A cargo robot's tray rests on two long rails that stand wider apart than the chassis below. This member joins the rails and passes their load to the chassis posts. Datum: its centre.

- It is welded between two 30 mm square steel rails, inner faces 550 mm apart, at the same centre height.
- It stands on two capped posts, 40 mm square, centred 125 mm each side of the datum; their tops are 15 mm below it.
- The tray's flat floor lies 15 mm above the datum.
- Worst load: 1,500 N down on each rail, when a kerb is hit with the whole cargo over one member.
- At the rear end the same member is used without posts.
- Outdoors; coated in an oven after welding.
- 150 a year.

Posts below and floor above leave exactly 30 mm of height, which a 30 mm square tube fills. Each rail's centre hangs 145 mm outside the post's outer face, so 1,500 N bends the tube with 218 N m. With 1.2 mm walls the section modulus is about 1,200 mm³, and the stress is 180 MPa, or about 200 where the vent hole weakens it, against a yield of 235 for S235. That is enough for a rare kerb strike, and keeps five tubes light.

The tube is sawn square to 550 mm and welded in; there is no end fitting to make. Welding shuts both ends, so hot air in the coating oven needs a way out. One 4 mm hole in the middle of the underside provides it. Water can't fall into it there, and that wall is in compression when the ends are loaded.

The part in CadQuery (millimetres):

```python
"""Upper cross tube."""

import cadquery as cq

TUBE = 30
TUBE_WALL = 1.2
TUBE_R = 3
UPPER_Y = 290
VENT_D = 4


def tube(size, wall, length):
    outer = cq.Workplane("XY").box(size, length, size).edges("|Y").fillet(TUBE_R)
    inner = (
        cq.Workplane("XY")
        .box(size - 2 * wall, length, size - 2 * wall)
        .edges("|Y")
        .fillet(TUBE_R - wall)
    )
    return outer.cut(inner)


def vent(size, wall):
    """A hole in the underside of a tube that is welded shut at both ends."""
    return (
        cq.Workplane("XY", origin=(0, 0, -size / 2))
        .circle(VENT_D / 2)
        .extrude(wall)
    )


def cross_tube(size, wall, half):
    return tube(size, wall, 2 * half).cut(vent(size, wall))


result = cross_tube(TUBE, TUBE_WALL, UPPER_Y - TUBE / 2)
```
